Design the pin on which a small caster wheel turns, under the nose of a floor-sweeping robot. The nylon fork measures 24 mm over its two cheeks and 12.8 mm between them, and each cheek is reamed to 4.05 mm. The wheel between them is plastic, 12 mm wide with a 4.15 mm bore. In the worst case the pin carries the robot's whole weight of 26 N, with knocks of perhaps ten times that. It works in dust, 14 mm above the floor, and a club member must be able to take it out to clear hair. 100 robots are built each year, with one pin in each.

The pin has to pass both cheeks and the wheel, stay in, and come out again. A 3.95 mm shank slides through the 4.05 mm holes. A 6 mm head, 1.5 mm thick, stops it on one side, and a standard 3.2 mm E-clip holds it on the other.

The shank is 26.4 mm long. Its groove starts 24.4 mm from the head, 0.4 mm beyond the fork, so the clip goes on without squeezing the cheeks. There is 1.35 mm of metal outside the groove to hold it.

As a beam over the 12.8 mm gap, 26 N gives at most 26 × 12.8 / 4 = 83 N mm, or 14 MPa. A tenfold knock gives 140 MPa, which steel takes. I turn it from free-cutting bar, finishing the grooved end while the rest is still stiff stock. Small bevels at the tip help it into the second cheek.

CAD program (build123d, mm):

```python
"""Caster axle."""

from build123d import *

EDGE = 0.3  # lead-in on turned ends
CASTER_PIN, PIN_GROOVE = [(3.95, -26.4, 0), (6, 0, 1.5)], (3.2, -25.05, -24.4)
PINION_Z = [(3.5, 7.5), (7.2, 11.3), (2.7, 7.7)]
CUT = Mode.SUBTRACT


def spun(points, mode=Mode.ADD):
    revolve(Plane.XZ * polygon(points), Axis.Z, mode=mode)


def polygon(points):
    with BuildSketch() as s:
        with BuildLine():
            Polyline(*points, close=True)
        make_face()
    return s.sketch


def stepped(steps, edge=EDGE):
    """The outside of a turned piece as (r, z), with a lead-in on each outer corner. PINION_Z lists the gear blanks of other shafts, which stay square; this pin has none."""
    points, sizes = [], [0, *(step[0] for step in steps), 0]
    for (d, z0, z1), below, above in zip(steps, sizes, sizes[2:]):
        low, high = (0 if (z0, z1) in PINION_Z else min(edge, (z1 - z0) / 3, max(d - beside, 0) / 6) for beside in (below, above))
        points += [(d / 2 - low, z0), (d / 2, z0 + low), (d / 2, z1 - high), (d / 2 - high, z1)]
    return list(dict.fromkeys(points))


def turned(steps, edge=EDGE):
    spun([(0, steps[0][1]), *stepped(steps, edge), (0, steps[-1][2])])


def grooved(d, z0, z1):
    spun([(d / 2, z0), (d, z0), (d, z1), (d / 2, z1)], CUT)


with BuildPart() as p:
    turned(CASTER_PIN)
    grooved(*PIN_GROOVE)

result = p.part
```
